When a robot's elbow overruns, its outer arm hits a urethane ring on top of the inner arm. We need the post that carries this ring and passes the blow, estimated at 13 kN sideways, into the casting.

Heights count from the inner arm's top face. Below it is a 20 mm socket, 10 mm deep, with an M6 thread at its bottom. The ring is 57 mm wide and 12 mm high, its foot at +4 mm; its bore narrows from 19.8 to 19.4 mm and must be stretched on. An M6 eyebolt with a 17 mm collar goes down through the middle into the thread. It also lifts the whole robot, 430 N. The outer arm's underside passes at +6 mm. Quantity: 600 a year, indoors.

An M6 screw should not take 13 kN in shear, so the post gets its own spigot. It is 19.97 mm in diameter and 9.5 mm long, which leaves 0.5 mm under it so that the flange seats first. Around the 6.6 mm hole the spigot has 279 mm², hence 47 MPa of shear.

The flange is 58 mm wide and 4 mm thick. It supports the ring's whole foot and stays 2 mm below the passing arm. Above it a 20 mm stub, 12 mm high, holds the stretched ring and carries the eyebolt's collar.

All of it is round, so it is turned from 6061-T6 bar and painted. The spigot and the flange's underside are masked, as a coat of some 0.05 mm a side would more than fill the spigot's 0.03 mm of play.

One weakness remains. The blow lands roughly 10 mm above the casting and tips the post with 130 N m. If spigot and socket gave no help, the bolt in the middle would see 130 / 0.029 = 4.5 kN. That needs an impact test. It is also six times the 75 kg that the eyebolt is rated for, and the robot hangs from it. So the eyebolt goes in only for lifting. Once the robot is bolted down, an M6x40 socket screw of class 8.8 takes its place, on a washer 12 mm wide and 1.6 mm thick. The screw's proof load is 11.6 kN, and it reaches 40 - 1.6 - 26 = 12.4 mm into the thread. Screw and washer are asked of whoever keeps the robot's parts list, and the swap of the handbook's author. If the eyebolt was left in during such a blow, a new M6x40 eyebolt must be used before the robot is lifted.

The part in build123d (millimetres):

```python
"""Buffer post. z = 0 is the spigot's lower end; the inner arm's top face lies at z = 9.5.
An M6x40 socket screw with a washer holds it at work; the eyebolt takes the screw's place only for lifting."""

from typing import NamedTuple
from build123d import *

class Holes(NamedTuple):
    """Like holes: their mouths, the way in, and the diameter and depth of bore or thread."""
    at: list
    way: tuple
    d: float
    depth: float
    kind: str = "drill"  # drill, ream or tap
    through: bool = True


DOWN = (0, 0, -1)
CLEAR = {3: 3.4, 4: 4.5, 5: 5.5, 6: 6.6, 8: 9}  # ISO 273 medium
LEAD_IN = 0.5
SLIP = 0.03
INNER_H = 88
PAD_X = -159
PAD_D = 57
PAD_H = 12
PAD_BOSS_H = 4
PAD_POST_D = 20
PAD_SPIGOT_H = 10
EYE_TAP = Holes([(PAD_X, 0, INNER_H - PAD_SPIGOT_H)], DOWN, 6, 16, "tap", False)


def stepped(steps, inside=False):
    """(radius, z) along steps of (diameter, length) from z = 0, every outward corner with a lead-in."""
    way, points, z = -1 if inside else 1, [], 0
    for k, (d, length) in enumerate(steps):
        r, proud = d / 2, [not 0 <= n < len(steps) or way * (d - steps[n][0]) > 2 * LEAD_IN for n in (k - 1, k + 1)]
        points += [(r - way * LEAD_IN, z), (r, z + LEAD_IN)] if proud[0] else [(r, z)]
        z += length
        points += [(r, z - LEAD_IN), (r - way * LEAD_IN, z)] if proud[1] else [(r, z)]
    return points


def half_section(points):
    with BuildSketch(Plane.XZ) as section:
        Polygon(*points, align=None)
    return section.sketch


def turned(outside, inside):
    core = stepped(inside, True) if inside else [(0, 0), (0, sum(length for _, length in outside))]
    return half_section(stepped(outside) + core[::-1])


POST_SUNK = PAD_SPIGOT_H - 0.5
BUFFER_POST_STEPS = [(PAD_POST_D - SLIP, POST_SUNK), (PAD_D + 1, PAD_BOSS_H), (PAD_POST_D, PAD_H)], [(CLEAR[EYE_TAP.d], POST_SUNK + PAD_BOSS_H + PAD_H)]

with BuildPart() as post:
    revolve(turned(*BUFFER_POST_STEPS), Axis.Z)

result = post.part
```
